When the shears are shut for the holster, this part keeps the blade from springing open. It slides 7.4 mm in a slot, 5.2 mm wide, through the 4 mm thick fixed jaw.

Heights are from the jaw's back, positive outward. On the front, the blade's bearing face stands 3.25 mm from the slot's centreline, parallel to it, and pushes square to the slot. There is 4 mm of height and 7.9 mm of width for the part on that side. On the back it carries a nylon thumb slide with a 1.2 mm floor and a 4.2 mm hole. On that floor stands a small spring, to be held at 4.4 mm length under an M3 washer, 0.5 mm thick with a 3.2 mm bore.

The blade's push is some 30 N from the return spring alone, but tolerances at the closing stop can raise it to 1.1 kN. It must never come apart. 200,000 a year, outdoors.

One round headed pin can hold the blade, run in the slot and clamp the slide, so I cold head it from C10C and zinc plate it.

The head is 6.5 mm across, which just meets the blade's face, and 3 mm high. The body is 5 mm for the 5.2 mm slot. With 1.1 kN acting about 1.5 mm above the jaw, bending at the head's root is 1,650 / 12.3, about 135 MPa.

Just inside the jaw's back the pin narrows to 4 mm for the slide's hole. That stem ends in a shoulder at 5.6 mm, the floor plus the spring, so the washer lands on a fixed stop and the spring's length doesn't depend on the fitter.

A 3 mm tail passes through the washer and is upset to 4.4 mm across and 0.6 mm high. Soft steel allows that, and there is no thread to work loose.

The part in FreeCAD (millimetres):

```python
"""Lock pin."""

import FreeCAD as App
import Part
from FreeCAD import Vector

HOOK_T = 4
LOCK_D, LOCK_HEAD_D, LOCK_HEAD_H, LOCK_STEM_D, LOCK_TAIL_D, LOCK_END_D, LOCK_END_H = 5, 6.5, 3, 4, 3, 4.4, 0.6
BUTTON_FLOOR = 1.2
LOCK_SPRING_L = 4.4
LOCK_WASHER_T = 0.5


def turned(profile):
    """A round piece from its half section, as (radius, z)."""
    points = [Vector(r, 0, z) for r, z in profile]
    face = Part.Face(Part.makePolygon(points + points[:1]))
    return face.revolve(Vector(0, 0, 0), Vector(0, 0, 1), 360)


LOCK_L = BUTTON_FLOOR + LOCK_SPRING_L  # from the hook's back to the washer
LOCK_BODY = [(0, -HOOK_T - LOCK_HEAD_H), (LOCK_HEAD_D / 2 - 0.4, -HOOK_T - LOCK_HEAD_H), (LOCK_HEAD_D / 2, 0.4 - HOOK_T - LOCK_HEAD_H), (LOCK_HEAD_D / 2, -HOOK_T),
             (LOCK_D / 2, -HOOK_T), (LOCK_D / 2, -0.5), (LOCK_STEM_D / 2, -0.2), (LOCK_STEM_D / 2, LOCK_L), (LOCK_TAIL_D / 2, LOCK_L)]

end = LOCK_L + LOCK_WASHER_T

result = turned([*LOCK_BODY, (LOCK_TAIL_D / 2, end), (LOCK_END_D / 2, end), (LOCK_END_D / 2, end + LOCK_END_H), (0, end + LOCK_END_H)])
Part.show(result)
```
